This spindle carries a window wiper's arm through the front wall of a sealed camera housing. Zero is the wall's outer face, forward positive.

It turns in a bronze bush, bore 8 mm, from -10 to +2. A lever with an 8 mm bore sits from 2.1 to 11.6, held by one M4 set screw at its middle. The arm's block starts at 18.5; its flat face lies 2.5 mm from the spindle's axis, on the same side as that set screw, and has M3 threads at 23 and 34.

The lever rocks it through 60 degrees, 35 times a minute. With the blade frozen down, up to 3.5 N m passes from lever to block. Water must not get in along it, and it mustn't pull out forward. 80 a year.

Water and a bronze bush point to stainless; 303 is chosen because it turns cleanly. The spindle is turned and parted off, then the flats are milled and the two holes drilled.

It runs at 7.96 mm in the 8 mm bore. A 12 mm collar behind the bush stops it pulling forward, and the lever in front stops it going back. An O-ring groove, 5.5 mm at its floor, lies inside the bush, so the seal works on a clean bore. The lever sits ahead of the groove, so the driving torque never crosses that thin section.

From 18 to the end at 39, two flats leave a 5 mm tongue. The block beds on one side, and M3 screws pass through 3.4 mm holes from the other. At the tongue's root, 3.5 N m would give 3500 / (0.234 × 8 × 5²) = 75 MPa in shear in a full rectangle; the tongue's narrow sides are round, which makes it about 80 MPa. The first screw hole, just beyond, raises that.

The lever's screw bears on a flat 0.5 mm deep. With a frozen blade that single screw is the joint to test.

The part in OpenSCAD (millimetres):

```openscad
// Wiper shaft.

$fn = 96;

CLEAR_3 = 3.4;
LEAD_IN = 0.5;
WIPER_D = 8;
WIPER_BUSH = [12, 16, 12];
O_RING = [5.5, 1.5];
O_GROOVE = [-4.5, -2.5];
WIPER_REACH = 39;
WIPER_FLAT = [21, 2.5];
LEVER_FLAT = [3, 11, 3.5];
HEAD_PITCH = 11;  // of the two screws that hold the head on the shaft
SPRING_PIN = 34;
HEAD_PINS = [SPRING_PIN - HEAD_PITCH, SPRING_PIN];
eps = 0.01;

// A ring about Z between two levels.
module tube(bore, outside, z0, z1) {
    rotate_extrude()
        translate([bore / 2, z0])
            square([(outside - bore) / 2, z1 - z0]);
}

// Takes away all that lies beyond x = level, from z0 to z1.
module flat(level, z0, z1) {
    translate([level, -WIPER_D, z0])
        cube([WIPER_D - level, 2 * WIPER_D, z1 - z0]);
}

// Its collar bears on the inner end of the bush.
module wiper_shaft_profile() {
    r = WIPER_D / 2 - 0.02;
    back = 2 - WIPER_BUSH[2];
    polygon([
        [0, back - 2],
        [r + 2, back - 2],
        [r + 2, back],
        [r, back],
        [r, WIPER_REACH - LEAD_IN],
        [r - LEAD_IN, WIPER_REACH],
        [0, WIPER_REACH]
    ]);
}

difference() {
    rotate_extrude() wiper_shaft_profile();

    tube(O_RING[0], WIPER_D, O_GROOVE[0], O_GROOVE[1]);

    for (side = [0, 1])
        mirror([side, 0, 0])
            flat(WIPER_FLAT[1], WIPER_REACH - WIPER_FLAT[0], WIPER_REACH + 1);

    flat(LEVER_FLAT[2], LEVER_FLAT[0], LEVER_FLAT[1]);

    for (z = HEAD_PINS)
        translate([WIPER_FLAT[1] + eps, 0, z])
            rotate([0, -90, 0])
                cylinder(d = CLEAR_3, h = WIPER_D);
}
```
